An operator turns a press roller through this lever, pushing with up to 100 N on a revolving handle whose M10 stud is 280 mm from the roller's axis. At the axis the lever joins the flat end of a steel hub, 40 mm across with a 25 mm bore, and two M6 × 45 screws, 7 mm either side of the axis, pass through it to reach a threaded journal 23 mm behind that end, where they need about 12 mm of grip. A cover lies 8.5 mm behind the lever's path. It is used indoors, at 150 a year.

At the hub's edge, 260 mm from the handle, the moment is 26 N·m. A flat bar of 10 × 30 mm, worked on edge, has a section modulus of 1,500 mm³ and sees 17 MPa. Mild steel is ample and welds to the hub.

The 10 mm thickness also suits the screws: 45 − 10 − 23 leaves 12 mm in the journal. It gives the handle's M10 stud a full diameter of thread.

The bar is 312 mm long. It runs 20 mm past the axis, to the hub's edge, and 12 mm past the stud, leaving 7 mm of metal beyond the hole. The two screw holes are 6.6 mm. Its back is flat, so nothing uses up the 8.5 mm to the cover. The work is sawing, drilling, tapping and welding, then powder coat.

CAD program (OpenSCAD, mm):

```openscad
// Crank arm.

$fn = 96;

HUB_D = 40;
CRANK_R = 280;
ARM = [10, 30];
ARM_TAIL = 12;
HUB_SCREW_Y = 7;
METRIC = [[5, 5.5], [6, 6.6], [8, 9], [10, 11], [12, 13.5]]; // thread size, clearance hole

eps = 0.01;

module hole(y, z, d) {
    translate([-ARM[0] - eps, y, z])
        rotate([0, 90, 0])
            cylinder(h = ARM[0] + 2 * eps, d = d);
}

module arm() {
    difference() {
        translate([-ARM[0], -ARM[1] / 2, -CRANK_R - ARM_TAIL])
            cube([ARM[0], ARM[1], HUB_D / 2 + CRANK_R + ARM_TAIL]);
        for (s = [-1, 1])
            hole(s * HUB_SCREW_Y, 0, lookup(6, METRIC));
        hole(0, -CRANK_R, 10);
    }
}

arm();
```
